Outer side wall of a light prosthetic right forearm, one per arm, ten a year. Datum: elbow axis; (y, z) in mm, y backward, z up.

- Elbow: 10 mm bush at (0, 0); M3 into a tube plug at (13, 0). The upper arm's wall passes 1.2 mm outside.
- Elbow stop: an 8 mm sleeved peg at (8.4, −23) with the arm straight. It travels 90° rearward and up round the axis, to an 8 mm rubber buffer at each end.
- 6 mm plates reach 1.5 mm into the inner face: back, y 24 to 30, top at z −32, M3 at z −46, −88, −205; rib, z −191 to −185, M3 at y −3; end wall, z −222 to −216, M3 at y −3 and 14, pressing up with up to 900 N.
- Muscle header: a tenon at y −9 to 3, z −84.5 to −64.5, pressing down with up to 600 N.
- Muscle lug: M4 at (−15, −20.5) and (−24.5, −7), pulling 250 N.
- Five plugs, 5.8 × 5.1 mm over the key, pass one by one at (15.2, −72); their twin leads, ten 1.5 mm cores, stay there.

Nearly every demand is a hole, slot or groove in one flat part, so I mill it from ABS sheet faced to 6 mm. The outline is a 32 mm radius round the elbow, running into a strip 50 mm wide that ends at z = −238.

The three plates sit in grooves 1.5 mm deep, so the screws clamp and the grooves carry the shear. All screws are countersunk from outside; near the elbow they must be, because the upper arm's wall passes only 1.2 mm away.

The stop peg runs in an arc slot 8.2 mm wide at 24.5 mm radius. The slot is about 19° longer than the travel at each end, which makes room for the buffers. It leaves 3.4 mm of wall to the rim.

The header's tenon rests on the level floor of a window that has side play, so the 600 N goes into the wall and not into screws. An 11 mm hole passes the plugs.

Between header and rib, a 30 × 83 mm pocket leaves 2.5 mm of wall and saves weight.

CAD program (CadQuery, mm):

```python
"""Forearm outer wall. x runs from the middle of the forearm toward the wearer; side is -1 for this wall, 1 for the inner one."""

import math
import cadquery as cq

CLEARANCE = {3: 3.4, 4: 4.5, 5: 5.5}
ELBOW_RANGE = (0, 90)
WALL = 6
DADO, DADO_PLAY, DADO_RUN_OUT = 1.5, 0.1, 3
POCKET, POCKET_R, POCKET_REAR = 3.5, 5, 18  # lightening pockets
END_R = 32  # the round end's radius, and the rear edge's distance from the axis
BACK_Y = 24
BACK_MID = BACK_Y + WALL / 2
UPPER_HALF, ELBOW_GAP = 46, 1.2  # between the walls at the elbow: a bush's flange, and 0.3 of end play on each side
FORE_HALF = UPPER_HALF - WALL - ELBOW_GAP
FORE_END, FORE_FRONT, FORE_CORNER_R, FORE_TAPER = -238, -18, 24, -52  # the round end runs out into the front edge at the last
FORE_BACK = (FORE_END, -32)
FORE_SCREWS = (-46, -88, -205)
OUTER_RIB_Z, END_WALL_Z = -191, -222  # undersides
END_WALL_SCREWS = (-3, 14)
RIB_SCREW_Y = -3
ELBOW_PLUG_SCREW_Y = 13
BUSH_D = 10
STOP_R = 24.5
STOP_TURN = 20
STOP_D = 8
STOP_SLOT, STOP_BUFFER = 8.2, 8  # a rubber buffer is glued into each end of a slot
BUFFER_TURN = 2 * math.degrees(math.asin((STOP_D + STOP_BUFFER) / 4 / STOP_R))
LEAD_HOLE = 11
FORE_LEAD_AT = (15.2, -72)
HEADER_LEAN = -7.5
HEADER = (11, 0, -68)
HEADER_HEIGHT = 20
HEADER_TENON = (-9, 3)  # front, rear; it rests in a mortise
MORTISE_PLAY = (2.6, 0.5)
WRIST_LUG_SCREWS = ((-15, -20.5), (-24.5, -7))


def polar(r, degrees):
    return r * math.cos(math.radians(degrees)), r * math.sin(math.radians(degrees))


def inner_face():
    return cq.Workplane("YZ", origin=(-FORE_HALF, 0, 0))


def recess(u, v, r, depth):
    """A rectangle in y and z with round corners, sunk from the inner face."""
    return (
        inner_face()
        .center((u[0] + u[1]) / 2, (v[0] + v[1]) / 2)
        .rect(u[1] - u[0], v[1] - v[0])
        .extrude(-depth)
        .edges("|X")
        .fillet(r)
    )


def dado(u, v):
    """A groove for the edge of a plate."""
    return recess((u[0] - DADO_PLAY, u[1] + DADO_PLAY), (v[0] - DADO_PLAY, v[1] + DADO_PLAY), 2.5, DADO)


def stop_slot():
    start = STOP_TURN - BUFFER_TURN - 90
    end = STOP_TURN + ELBOW_RANGE[1] + BUFFER_TURN - 90
    middle = (start + end) / 2
    r = STOP_SLOT / 2
    (y0, z0), (y1, z1) = polar(STOP_R, start), polar(STOP_R, end)
    (dy0, dz0), (dy1, dz1) = polar(r, start - 90), polar(r, end + 90)
    return (
        inner_face()
        .moveTo(*polar(STOP_R - r, start))
        .threePointArc(polar(STOP_R - r, middle), polar(STOP_R - r, end))
        .threePointArc((y1 + dy1, z1 + dz1), polar(STOP_R + r, end))
        .threePointArc(polar(STOP_R + r, middle), polar(STOP_R + r, start))
        .threePointArc((y0 + dy0, z0 + dz0), polar(STOP_R - r, start))
        .close()
        .extrude(-WALL)
    )


def header_face(x, z):
    """The height of the header's top or underside, at z in its own frame, where it passes x."""
    lean = math.radians(HEADER_LEAN)
    return HEADER[2] + (HEADER[0] - x) * math.tan(lean) + z / math.cos(lean)


def sunk(plate, places, m):
    """Through holes for ISO 10642 screws, from the outer face."""
    return (
        plate.copyWorkplane(outer_face)
        .pushPoints([(z, y) for y, z in places])
        .cskHole(CLEARANCE[m], round(2.24 * m + 0.1, 1), 90)
    )


outer_face = cq.Workplane("ZY", origin=(-FORE_HALF - WALL, 0, 0))  # its local x is z, and its local y is y

# The plate
toe_turn = math.atan2(FORE_TAPER, FORE_FRONT) - math.acos(END_R / math.hypot(FORE_FRONT, FORE_TAPER))
tangent = polar(END_R, math.degrees(toe_turn))
mid_x = -FORE_HALF - WALL / 2
plate = (
    inner_face()
    .moveTo(END_R, 0)
    .threePointArc((0, END_R), tangent)
    .lineTo(FORE_FRONT, FORE_TAPER)
    .lineTo(FORE_FRONT, FORE_END)
    .lineTo(END_R, FORE_END)
    .close()
    .extrude(-WALL)
    .edges(cq.selectors.NearestToPointSelector((mid_x, FORE_FRONT, FORE_TAPER)))
    .fillet(4)
    .edges(cq.selectors.NearestToPointSelector((mid_x, FORE_FRONT, FORE_END)))
    .fillet(FORE_CORNER_R)
)

# Windows: the elbow stop's slot and the header's mortise
front, rear = HEADER_TENON
beside, above = MORTISE_PLAY
seat = round(header_face(-FORE_HALF, -HEADER_HEIGHT / 2) + 0.1, 1)
top = header_face(-FORE_HALF, HEADER_HEIGHT / 2)
plate = plate.cut(stop_slot()).cut(recess((front - beside, rear + beside), (seat, top + above), 2.5, WALL))

# Grooves for the back, the rib and the end wall
plate = plate.cut(dado((BACK_Y, BACK_Y + WALL), (FORE_END - DADO_RUN_OUT, FORE_BACK[1] + DADO_RUN_OUT)))
for z in (OUTER_RIB_Z, END_WALL_Z):
    plate = plate.cut(dado((FORE_FRONT - DADO_RUN_OUT, BACK_Y + WALL - 1), (z, z + WALL)))

# Lightening pocket
plate = plate.cut(
    recess((FORE_FRONT + 6, POCKET_REAR), (OUTER_RIB_Z + 12, round(seat) - 12), POCKET_R, POCKET)
)

# Holes for the leads and the elbow's bush
plate = plate.copyWorkplane(outer_face).pushPoints([FORE_LEAD_AT[::-1]]).hole(LEAD_HOLE)
plate = plate.copyWorkplane(outer_face).pushPoints([(0, 0)]).hole(BUSH_D)

# For the back, the rib, the end wall and the elbow plug
fore_wall_screws = [
    *[(BACK_MID, z) for z in FORE_SCREWS],
    (RIB_SCREW_Y, OUTER_RIB_Z + WALL / 2),
    *[(y, END_WALL_Z + WALL / 2) for y in END_WALL_SCREWS],
    (ELBOW_PLUG_SCREW_Y, 0),
]
plate = sunk(plate, fore_wall_screws, 3)

# For the wrist muscle's lug
result = sunk(plate, WRIST_LUG_SCREWS, 4)
```
